One servo moves both fingers of a small gripper: it turns a toothed crank, and this part is the second crank, which must follow as its mirror image and carry the other finger. The origin is its own pivot, a fixed brass pin of 4.96 mm with 2.2 mm between shoulder and washer; the driven crank turns about a point 28 mm to the side, has teeth of module 1 at 20 degrees pressure angle, 28 to the full circle, and points a tooth at this pivot when both arms lie straight forward. The finger hangs on an M3 screw 30 mm from the pivot, the arm swings from straight forward to 92 degrees outward, and the servo, stalled by this finger alone, passes its whole 0.6 N m through the teeth. Dry indoor use; 2,000 a year.

Equal and opposite motion at 28 mm between centres means the same gear: module 1 and 28 teeth to the circle. A tooth of the driven crank points here when the arms lie forward, so this one needs a gap there. Its teeth stand half a pitch off.

Only ten teeth are cut. From the arm they span 71 to 186 degrees, while the line of centres wanders from 90 to 182. Stall puts 0.6 / 0.014 = 43 N on a tooth, about 60 MPa at its root, which 5052 sheet of 2 mm bears.

Teeth, hub and arm are blanked in one stroke. Bore and eye are then reamed in a jig that holds the crank by its teeth, so all three agree. The 5 mm bore runs on the 4.96 mm pin and the eye is 3.05 mm for the M3 screw. The 2 mm sheet leaves 0.2 mm of end play.

The part in CadQuery (millimetres):

```python
"""Idle crank."""

from math import acos, atan2, cos, degrees, dist, pi, radians, sin, tan
import cadquery as cq

SHEET = 2
PIVOT_FIT = 3.05
MODULE, CRANK_TEETH, BACKLASH = 1, 28, 0.1  # on the full circle
SECTOR_TEETH, SECTOR_FROM = 10, 6  # only the inner side has teeth; the driven crank's begin so many pitches off its arm, this one's half a pitch sooner
CRANK_LENGTH = 30
CRANK_ROOT = 12
CRANK_R = 4
CRANK_HUB_R = 10.5
CRANK_BORE = 5


def polar(r, angle, about=(0, 0)):
    return about[0] + r * cos(radians(angle)), about[1] + r * sin(radians(angle))


def tangent(point, centre, r, way):
    """Where the line from point touches a circle; way 1 leaves the circle on its left."""
    return polar(r, degrees(atan2(point[1] - centre[1], point[0] - centre[0]) + way * acos(r / dist(point, centre))), centre)


CRANK_ROOT_R, CRANK_TIP_R = MODULE * (CRANK_TEETH / 2 - 1.25), MODULE * (CRANK_TEETH / 2 + 1)
TOOTH_ANGLE = 360 / CRANK_TEETH


def tooth_point(r, angle, way):
    """On the involute flank of the tooth at angle, 20 degrees of pressure."""
    pitch_r = MODULE * CRANK_TEETH / 2
    base_r, involute = pitch_r * cos(radians(20)), lambda a: tan(a) - a
    half = (pi * MODULE / 2 - BACKLASH) / 2 / pitch_r + involute(radians(20)) - involute(acos(min(base_r / r, 1)))
    return polar(r, angle + way * degrees(half))


def crank_plate(side, first):
    """A crank on that side, its arm along x. Its toothed sector faces the other crank, and begins first pitches off the arm."""
    base_r = MODULE * CRANK_TEETH / 2 * cos(radians(20))
    middle_r = (2 * base_r + CRANK_TIP_R) / 3
    angles = [-side * (first + k) * TOOTH_ANGLE for k in range(SECTOR_TEETH)]
    flanks = [polar(2 * CRANK_ROOT_R, angle) for angle in (angles[0] + side * TOOTH_ANGLE / 2, angles[SECTOR_TEETH // 2], angles[-1] - side * TOOTH_ANGLE / 2)]
    sector = cq.Workplane("XY").polyline([(0, 0), *flanks]).close().extrude(SHEET)

    a, b, end = (0, CRANK_ROOT / 2), (0, -CRANK_ROOT / 2), (CRANK_LENGTH, 0)
    arm = (
        cq.Workplane("XY")
        .moveTo(*a)
        .lineTo(*b)
        .lineTo(*tangent(b, end, CRANK_R, 1))
        .threePointArc((CRANK_LENGTH + CRANK_R, 0), tangent(a, end, CRANK_R, -1))
        .close()
        .extrude(SHEET)
    )

    crank = (
        cq.Workplane("XY")
        .circle(CRANK_ROOT_R)
        .extrude(SHEET)
        .intersect(sector)
        .union(cq.Workplane("XY").circle(CRANK_HUB_R).extrude(SHEET))
        .union(arm)
    )
    for angle in angles:
        tooth = (
            cq.Workplane("XY")
            .moveTo(*tooth_point(CRANK_ROOT_R - 1, angle, -1))
            .lineTo(*tooth_point(base_r, angle, -1))
            .threePointArc(tooth_point(middle_r, angle, -1), tooth_point(CRANK_TIP_R, angle, -1))
            .lineTo(*tooth_point(CRANK_TIP_R, angle, 1))
            .threePointArc(tooth_point(middle_r, angle, 1), tooth_point(base_r, angle, 1))
            .lineTo(*tooth_point(CRANK_ROOT_R - 1, angle, 1))
            .close()
            .extrude(SHEET)
        )
        crank = crank.union(tooth)

    return (
        crank
        .cut(cq.Workplane("XY").circle(CRANK_BORE / 2).extrude(SHEET))  # H7
        .cut(cq.Workplane("XY").center(CRANK_LENGTH, 0).circle(PIVOT_FIT / 2).extrude(SHEET))
    )


def make_idle_crank():
    """Its teeth stand half a pitch from the driven crank's."""
    return crank_plate(-1, SECTOR_FROM - 0.5)


result = make_idle_crank()
```
